- Needed: 1.8 million planet gears a year, nine for each micro gearhead, the same in all three stages.
- Sun: 16 teeth, module 0.4, 20 degrees, shift 0.2; 7.36 mm over the tips, 5.56 mm at the roots.
- Fixed ring: 41 teeth, shift 0.35; 16 mm inside the tips, 17.64 mm at the roots.
- Carrier pins: on a 5.8 mm radius, 1.8 mm across and of nylon with 30% glass in two stages, 1.88 mm and of steel in the last, with a small fillet at their foot.
- Space between the faces on each side: 1.9 mm.
- Worst load: 10 N on the pin, shared by the two meshes, for ten seconds.
- Speed: about 1,700 rpm on its pin in the first stage.
- Greased once for life. Gears are dropped in by hand or feeder, either way up.

Ring and orbit leave no choice of tooth count: 41 − 2 × 5.8/0.4 = 12. So few teeth would be undercut, and a shift of 0.35 prevents that. The tips are cut to 5.76 mm across, which leaves 0.14 mm to the roots of both sun and ring.

Acetal slides well on steel pins. The glass in the nylon ones can wear its bore; grease and a load of no more than about 10 × 16/57/0.88 = 3.2 N there, as each stage passes some 88%, help, but a life test must confirm it. At this volume moulding is the only sensible route. Fillets of 0.15 mm at the roots relieve the teeth under the 5 N that each mesh carries.

The gear is 1.7 mm wide, so 0.2 mm of float remains. Its bore is 2 mm, with 0.2 mm chamfers that clear the fillet at the pin's foot. Both ends of the teeth are chamfered, because the gear may go in either way up.

For the same reason no gate mark may stand on a face. The pin gate sits in a pocket at the bore's edge, 0.9 mm across and 0.5 mm deep, where its stub stays below the surface. The pocket cuts 0.15 mm into the bore and leaves 1 mm of its running length there. The pin stops 0.2 mm short of the far face and has a 0.2 mm chamfer at its tip, so as little as 0.8 mm bears; 10 N on the steel pin is then 10/(1.88 × 0.8) = 6.6 MPa, which acetal bears. First shots must confirm that the stub stays below the face and that no flash stands in the bore.

The part in build123d (millimetres):

```python
"""Planet."""

from math import acos, cos, degrees, pi, radians, sin, tan
from build123d import *

LEAD_IN = 0.2
MODULE, PRESSURE_ANGLE, BACKLASH = 0.4, 20, 0.03
PLANET_TEETH = 12
PLANET_SHIFT = 0.35
TOOTH_ROOT = 0.15  # fillet at the teeth's roots on suns and planets
FACE = 1.7
PLANET_BORE = 2
GATE_R, GATE_POCKET_D, GATE_SINK = 1.3, 0.9, 0.5  # a pocket at the bore's edge, 0.15 into the bore, keeps the gate's vestige below the face
TOOTH_LEAD_IN = (0.45, 0.2)  # down the tooth and along it, on each end that slides into mesh
ON_BASE = (Align.CENTER, Align.CENTER, Align.MIN)


def polar(radius, angle):
    return radius * cos(radians(angle)), radius * sin(radians(angle))


def teeth_outline(module, teeth, shift, root, tip, thinning, first=0, rounding=0):
    """Involute teeth between two radii; the first one points along the angle given."""
    alpha = radians(PRESSURE_ANGLE)
    base = module * teeth / 2 * cos(alpha)
    thickness = module * (pi / 2 + 2 * shift * tan(alpha)) - thinning

    def half(radius):
        roll = acos(min(base / radius, 1))
        return degrees(thickness / (module * teeth) + tan(alpha) - alpha - tan(roll) + roll)

    start, pitch = max(base, root), 360 / teeth
    flank = (start, (start + tip) / 2, tip)
    with BuildSketch() as outline:
        with BuildLine():
            for k in range(teeth):
                at = first + k * pitch
                for side in (-1, 1):
                    ThreePointArc(*[polar(r, at + side * half(r)) for r in flank])
                    if start > root:
                        Line(polar(root, at + side * half(start)), polar(start, at + side * half(start)))
                ThreePointArc(*[polar(tip, at + side * half(tip)) for side in (-1, 0, 1)])
                ThreePointArc(*[polar(root, at + a) for a in (half(start), pitch / 2, pitch - half(start))])
        make_face()
        if rounding:
            fillet([p for p in outline.vertices() if abs(Vector(p).length - root) < 0.001], rounding)
    return outline.sketch


def spur(module, teeth, shift=0, addendum=1, dedendum=1.25, first=0, rounding=0):
    radius = module * (teeth / 2 + shift)
    return teeth_outline(module, teeth, shift, radius - dedendum * module, radius + addendum * module, BACKLASH, first, rounding)


def turned(*corners):
    """A half section, as (radius, z)."""
    with BuildSketch(Plane.XZ) as section:
        with BuildLine():
            Polyline(*corners, close=True)
        make_face()
    return section.sketch


def rims(part, diameter):
    """The round edges of one diameter, from -Z to +Z."""
    return part.edges().filter_by(GeomType.CIRCLE).filter_by(lambda e: abs(e.radius - diameter / 2) < 0.001).sort_by(Axis.Z)


def gear_blank(outline, both_ends, face=FACE):
    """Teeth of one face width, chamfered on the front end or on both."""
    tip, (down, along) = max(Vector(p).length for p in outline.vertices()), TOOTH_LEAD_IN
    front = turned((tip - down, face), (tip + down, face), (tip + down, face - 2 * along))
    rear = turned((tip - down, 0), (tip + down, 0), (tip + down, 2 * along))
    with BuildPart() as blank:
        extrude(outline, amount=face)
        for corner in (front, rear) if both_ends else (front,):
            revolve(corner, Axis.Z, mode=Mode.SUBTRACT)
    return blank.part


teeth = gear_blank(spur(MODULE, PLANET_TEETH, PLANET_SHIFT, addendum=0.85, dedendum=1.4, rounding=TOOTH_ROOT), both_ends=True)
with BuildPart() as planet:
    add(teeth)
    Hole(PLANET_BORE / 2)
    chamfer(rims(planet, PLANET_BORE), LEAD_IN)
    with Locations((GATE_R, 0, FACE - GATE_SINK)):
        Cylinder(GATE_POCKET_D / 2, GATE_SINK, align=ON_BASE, mode=Mode.SUBTRACT)

result = planet.part
```
